In a servo motor each of twelve stator teeth is wound by itself. This part insulates the front end of one tooth and guides the wire round it. Radii count from the motor's axis.

- Tooth: 7 mm wide from radius 20 to 32 mm, with a flat end face. A 2 mm hole in that face, at radius 33.5 mm, runs right through the tooth and is free for locating.
- Winding: 40 turns of 0.8 mm enamelled wire (0.87 mm over the enamel), pulled tight, between radius 20 and 32 mm.
- Slot liners of 0.3 mm film lie on the tooth's flanks and stand 2 mm out of its end; they must lap this part.
- Room: 7.3 mm in front of the tooth, 15° to each side of its middle, and nothing inside radius 18.5 mm or outside 36.5 mm.
- 200 V motor, up to 130 °C; flame-retardant; later cast in resin.
- 240,000 a year.

The part must insulate, stand 130 °C and come in hundreds of thousands, so it is moulded in flame-retardant PBT with 30 % glass.

A saddle as wide as the tooth, 7 mm, continues its flanks, so the liners lap it without a step. It is 3 mm high, and its edges are rounded to 1 mm for the wire's bend.

Two cheeks, 6.8 mm high, hold the turns between radius 20 and 32 mm. Thirteen turns fit in the first layer. The slot narrows toward the motor's axis, so the layers above it are shorter: nested, 13, 12, 9 and 6 turns just make the 40. These four layers are at most 3.5 mm high; the cheeks stand 3.8 mm above the saddle. The inner cheek is 1.2 mm thick and 9.6 mm wide, to stay inside its 30° share. The outer one is 3 mm thick and 15 mm wide.

A tapered peg, 1.85 mm at its root and 2.5 mm long, drops into the hole and sets the part's place. It is loose and round, so the part can still turn on it or lift: the winding jig must hold the part down, with its saddle in line with the tooth, until the wire holds it. Everything draws from the face that lies on the tooth, so the mould needs no slides.

The model, in build123d:

```python
"""Front bobbin end. Lies on the end of a tooth stack, inside the liners: a saddle for the wire between two cheeks. The origin is the peg's root."""

from build123d import *

TOOTH_W = 7
TIP_Y = 20
YOKE_Y = 32
PEG_Y, PEG_D, PEG_L, PEG_PLAY = 33.5, 2, 2.5, 0.15
SADDLE_H = 3
SADDLE_R = 1
CHEEK_H = 6.8
INNER_CHEEK = (9.6, 1.2)
OUTER_CHEEK = (15, 3)
MOULD_DRAFT = 1
HIGH = (Align.CENTER, Align.CENTER, Align.MAX)


def section(corners, plane=Plane.XZ):
    """A closed outline through (x, z) corners; a third number rounds that corner."""
    with BuildSketch(plane) as outline:
        Polygon(*[corner[:2] for corner in corners], align=None)
        for r, z, *radius in corners:
            if radius:
                fillet(outline.vertices().sort_by_distance((r, z, 0))[0], radius[0])
    return outline.sketch


half, tip, yoke = TOOTH_W / 2, TIP_Y - PEG_Y, YOKE_Y - PEG_Y
with BuildPart() as end:
    saddle = [(-half, 0), (half, 0), (half - 0.04, SADDLE_H, SADDLE_R), (0.04 - half, SADDLE_H, SADDLE_R)]
    extrude(section(saddle, Plane.XZ.offset(0.5 - tip)), amount=tip - yoke - 1)
    with BuildSketch():
        with Locations((0, tip - INNER_CHEEK[1] / 2)):
            RectangleRounded(*INNER_CHEEK, 0.4)
        with Locations((0, yoke + OUTER_CHEEK[1] / 2)):
            RectangleRounded(*OUTER_CHEEK, 0.8)
    extrude(amount=CHEEK_H, taper=MOULD_DRAFT)
    Cone(PEG_D / 2 - PEG_PLAY, (PEG_D - PEG_PLAY) / 2, PEG_L, align=HIGH)

result = end.part
```
